Eight screw drives in a robot's legs each hang between two side plates and swing by up to 13° as the joint moves. One pin at each end of the drive's aluminium cross bar carries them, so sixteen are needed a year. The bar has a 7 mm H7 bore, 10 mm deep, with a 0.5 mm lead-in. Facing it, 1.05 mm from the bar's end, is the flange of a plastic bush with a 6 mm bore, 8 mm long, and the same lead-in. The pin must not creep into the bar or out of it, although nothing behind it can be reached once the leg is closed. The strongest drive pushes with 2.27 kN, shared by its two pins.

With no access later, the pin has to trap itself. A collar 10 mm across and 1 mm thick lies between the bar and the bush's flange with 0.05 mm to spare, so it can walk neither way.

The load is 1.14 kN, about 4 mm out from the collar. At the 6 mm journal's root that bends with 1,140 × 4 / (π × 6³ / 32) = 215 MPa. This calls for hardened 42CrMo4, and the hard ground surface also suits the plastic bush. A 0.5 mm fillet on each side of the collar eases the corners, and the lead-ins of bore and bush leave room for it.

The bar is softer, so the shank is larger, 7.03 mm, and fills the whole 10 mm depth. The pressure at the mouth of the bore is then about 140 MPa. The 0.03 mm of interference holds it without glue. The pin is turned from both ends, hardened, and ground on journal and shank.

CAD program (build123d, mm):

```python
"""Trunnion pin. Hardened. Its collar is shut in between the drive bar and the bush's flange, so it can walk neither way"""

import functools
from build123d import *

LEAD_IN = 0.5
DRIVEN = 0.03
TRUNNION, TRUNNION_L, TRUNNION_SHANK, TRUNNION_DEPTH, TRUNNION_COLLAR, COLLAR_T, COLLAR_ROOT = 6, 8, 7, 10, 10, 1, 0.5  # journal, shank, collar and its fillets


@functools.cache
def turned(*profile):
    """The solid of a half section (r, z) about z."""
    with BuildPart() as body:
        with BuildSketch(Plane.XZ):
            Polygon(*profile, align=None)
        revolve(axis=Axis.Z)
    return body.part


def trunnion_profile():
    """z counts from the end of the drive bar."""
    shank, collar, journal, end = (TRUNNION_SHANK + DRIVEN) / 2, TRUNNION_COLLAR / 2, TRUNNION / 2, COLLAR_T + TRUNNION_L
    return ((0, -TRUNNION_DEPTH), (shank - 0.3, -TRUNNION_DEPTH), (shank, LEAD_IN - TRUNNION_DEPTH), (shank, 0), (collar, 0), (collar, COLLAR_T), (journal, COLLAR_T),
            (journal, end - LEAD_IN), (journal - LEAD_IN, end), (0, end))


with BuildPart() as pin:
    add(turned(*trunnion_profile()))
    fillet([e for e in pin.edges().filter_by(GeomType.CIRCLE).filter_by_position(Axis.Z, 0, COLLAR_T) if e.radius < TRUNNION_COLLAR / 2 - COLLAR_ROOT], COLLAR_ROOT)

result = pin.part
```
